The power supplies, breakers and contactors of a robot bar sit on one panel, equipped on the bench, then brought in through the cabinet's open back and wired through its front doors. Coordinates are from the panel's centre.
- It lies against two 38.1 mm posts at x ±535, which have M4 threads at y −230, 0 and 230.
- Height free between the rails: 654 mm.
- Ten devices, 7 kg in all, have their upper edges at y 130. Position (height): −388 (14), −336 (84), −282 (48), −188 (215), −50 and 100 (295), 198 (84), 258 and 320 (78), 392 (110).
- Each device takes two M4 screws, 7 mm above and 7 mm below its case, set from the front, as the back is out of reach once the panel is in.
- Wires run in three rows above the devices, up to y 240.
- Some devices are on 230 V, so the panel is earthed: an M4 weld stud on its front, at x −420, y 100, takes a wire from the earth bar.
- 60 a year.

It has to slip in at a slant past the frame, so I keep it a flat sheet with no folded rim: 2.28 mm DC01, laser-cut and powder coated. The earth stud, a bought part that the model leaves out, is welded on before the coating and masked, as paint would insulate it. At 1108 mm wide it ends flush with the posts' outer faces.

The height is 500 mm. Above, the highest row of wires at y 240 just fits. Below, the longest device ends at −165 with its screw at −172, and the rest is needed for the lowest post screws at −230.

The devices hang on 20 M4 clinch nuts in 5.4 mm holes. A technician can then unscrew a supply from the front with one hex key, with no loose nut behind the panel. Six 4.5 mm clearance holes, three at each end, match the posts. The corners have a 5 mm radius so they don't scratch the frame on the way in.

The model, in OpenSCAD:

```openscad
// Electrical panel. Equipped on the bench, and screwed in so that its breakers and terminals stand right behind the doors.

$fn = 96;
eps = 0.01;

CLEAR = 4.5;  // for an M4 screw
CLINCH = 5.4;  // an M4 clinch nut's shank
TUBE = 38.1;
CASTER_X = 535;
POST_SCREWS = [-230, 0, 230];
E_PANEL_W = 2 * CASTER_X + TUBE;
E_PANEL_H = 500;
E_PANEL_T = 2.28;  // 250 behind the doors
CORNER_R = 5;
DEVICES = [  // width, height, depth
    ["Breaker", [36, 84, 70]],
    ["DC breaker", [36, 84, 70]],
    ["Earth bar", [44, 14, 16]],
    ["Terminal rail", [52, 48, 40]],
    ["Supply 24 V", [115, 215, 30]],
    ["Supply 48 V", [127, 295, 41]],
    ["Contactor", [45, 78, 86]],
    ["Brake chopper", [70, 110, 36]]
];
DEVICE_ROW = [  // left to right
    ["Earth bar", -388],
    ["Breaker", -336],
    ["Terminal rail", -282],
    ["Supply 24 V", -188],
    ["Supply 48 V", -50],
    ["Supply 48 V", 100],
    ["DC breaker", 198],
    ["Contactor", 258],
    ["Contactor", 320],
    ["Brake chopper", 392]
];
DEVICE_TOP = 130;

function device_height(name) = DEVICES[search([name], DEVICES)[0]][1][1];

// In the ears of a unit whose terminals, along its upper edge, are at y = 0.
function device_screws(name) = [[0, 7], [0, -device_height(name) - 7]];

module drill(spots, d) {
    for (p = spots)
        translate([p[0], p[1], -eps])
            cylinder(d = d, h = E_PANEL_T + 2 * eps);
}

module electrical_panel_holes() {
    drill([for (device = DEVICE_ROW, p = device_screws(device[0]))
        [device[1] + p[0], DEVICE_TOP + p[1]]], CLINCH);
}

module electrical_panel_screws() {
    drill([for (side = [1, -1], y = POST_SCREWS) [side * CASTER_X, y]], CLEAR);
}

difference() {
    linear_extrude(E_PANEL_T)
        offset(r = CORNER_R)
            offset(delta = -CORNER_R)
                square([E_PANEL_W, E_PANEL_H], center = true);
    electrical_panel_holes();
    electrical_panel_screws();
}
```
